The rider of an exercise machine sets the load with this knob, by hand and without looking. It turns a small cable drum.

Datum: the housing's front face; the knob's axis is square to it.
- Housing: an 11.25 mm bore, 7 mm deep, carries the knob. A raised block at 24.3 mm radius, 2.6 mm wide, 5 mm high and 100 degrees long, is the end stop.
- Two 5 mm balls stand out of the face, opposite each other at 18 mm radius. Springs push each with about 10 N.
- Drum: behind the bore, from 7.2 to 15.2 mm below the face, with a 6.7 mm square hole. A 2.9 mm tapping screw holds it from behind.
- A disc that shows the level, 42 x 1.6 mm, goes on the front.
- Eight levels, 22.5 degrees apart, each held against 0.18 N m from the cable.
- Forced against the stop: 4 N m.
- 20,000 a year.

Eight levels take seven steps, 157.5 degrees. The stop block fills 100, so a curved lug under the knob fills the remaining 102.5 and meets the block at both ends. Forced with 4 N m, it presses with 165 N on about 10 mm², or 16 MPa, which ABS bears.

Each ball needs eight notches. Two balls half a turn apart use sixteen, exactly a full ring at 22.5 degrees. The notches are 1.7 mm deep with 35 degree flanks: 2 x 10 N x tan 35 x 18 mm holds 0.25 N m, more than the cable's 0.18, even without friction.

The knob is one ABS moulding with a 2.4 mm skirt, 64 mm across, and sixteen ribs for the fingers. Its 10.85 mm shaft runs in the housing, and a 6.6 mm square end drives the drum, with a hole for the screw. The hub is cored from the front, so that it doesn't sink, and the level disc covers the opening in a 1.6 mm recess.

The part in CadQuery (millimetres):

```python
"""Knob. z runs along its axis, out toward the rider; the housing's front face is at z = 49."""

from math import asin, cos, radians, sin, tan
import cadquery as cq

SIDES = (-1, 1)  # the two flanks of a notch
knob_wall_at = 49
knob_face = 80
knob_d = 64
dial_d = 42
levels = 8
level_step = 22.5
detent_r = 18
knob_shaft = 11
notch_deep = 1.7
notch_flank = 35
stop_r = 24.3
stop_arc = (40, 140)
drum_from = 33.8
drum_to = 41.8
knob_turn = (levels - 1) * level_step


def rod(d, z0, z1, draft=0):
    """A cylinder of diameter d at z0; with draft it narrows toward z1."""
    return turned((0, z0), (d / 2, z0), (d / 2 - abs(z1 - z0) * tan(radians(draft)), z1), (0, z1))


def turned(*profile):
    """Revolves a profile of (r, z) about the upright axis."""
    return cq.Workplane("XZ").polyline(profile).close().revolve(360, (0, 0, 0), (0, 1, 0))


def square(side, r):
    """A square sketch with rounded corners."""
    return cq.Sketch().rect(side, side).vertices().fillet(r)


def sector(r, width, start, end, z, grow=0):
    """The outline of a ring sector at height z, with every side moved out by grow."""

    def point(radius, angle, side=0):
        a = radians(angle) + side * asin(grow / radius)
        return radius * cos(a), radius * sin(a)

    outer, inner = r + width / 2 + grow, r - width / 2 - grow
    middle = (start + end) / 2
    return (
        cq.Workplane("XY", origin=(0, 0, z))
        .moveTo(*point(outer, start, -1))
        .threePointArc(point(outer, middle), point(outer, end, 1))
        .lineTo(*point(inner, end, 1))
        .threePointArc(point(inner, middle), point(inner, start, -1))
        .close()
        .val()
    )


knob_from = knob_wall_at + 0.4


def knob_body(t):
    top = knob_face - t - (1.6 if t else 0)
    return (
        cq.Workplane("XY", origin=(0, 0, knob_from))
        .circle(knob_d / 2 - t)
        .extrude(top - knob_from, taper=2)
        .faces(">Z")
        .edges()
        .fillet(4 - t)
    )


r, ceiling = knob_d / 2, knob_face - 3.9

ribs = (
    cq.Workplane("XY", origin=(0, 0, knob_from))
    .polarArray(r - 0.4, 0, 360, 16)
    .rect(3.6, 6)
    .extrude(knob_face - 10 - knob_from, taper=0.6)
)
knob = knob_body(0).union(ribs).cut(knob_body(2.4))

knob = knob.union(
    turned(
        (detent_r - 1.6, ceiling),
        (detent_r - 1.3, knob_from),
        (detent_r + 1.3, knob_from),
        (detent_r + 1.6, ceiling),
    )
)

stop_ends = (stop_arc[1], stop_arc[0] + 360 - knob_turn)  # its ends meet the stop
stop_grow = (ceiling - knob_from) * tan(radians(0.5))
stop = cq.Solid.makeLoft(
    [
        sector(stop_r, 2.2, *stop_ends, knob_from),
        sector(stop_r, 2.2, *stop_ends, ceiling, grow=stop_grow),
    ]
)
knob = knob.union(cq.Workplane(obj=stop))

# notches for two balls
vee = [(s * notch_deep / tan(radians(notch_flank)), knob_from) for s in SIDES] + [(0, knob_from + notch_deep)]
notch = cq.Workplane("YZ", origin=(detent_r, 0, 0)).polyline(vee).close().extrude(2.5, both=True)
for k in range(2 * levels):
    knob = knob.cut(notch.rotate((0, 0, 0), (0, 0, 1), level_step * k))

knob = knob.union(rod(15, knob_from, ceiling, draft=-0.6))
knob = knob.union(rod(knob_shaft - 0.15, knob_from, drum_to, draft=0.6))

key_from = drum_from + 0.2
key_height = drum_to - key_from
key_draft = key_height * tan(radians(0.5))
key = (
    cq.Workplane("XY", origin=(0, 0, key_from))
    .placeSketch(
        square(6.6 - 2 * key_draft, 1.5 - key_draft),
        square(6.6, 1.5).moved(cq.Location(cq.Vector(0, 0, key_height))),
    )
    .loft()
)
knob = knob.union(key)

knob = knob.cut(rod(2.3, drum_from, knob_from))
knob = knob.cut(rod(7, 45, knob_face, draft=-1.5))
knob = knob.cut(rod(dial_d + 0.2, knob_face - 1.6, knob_face))

result = knob
```
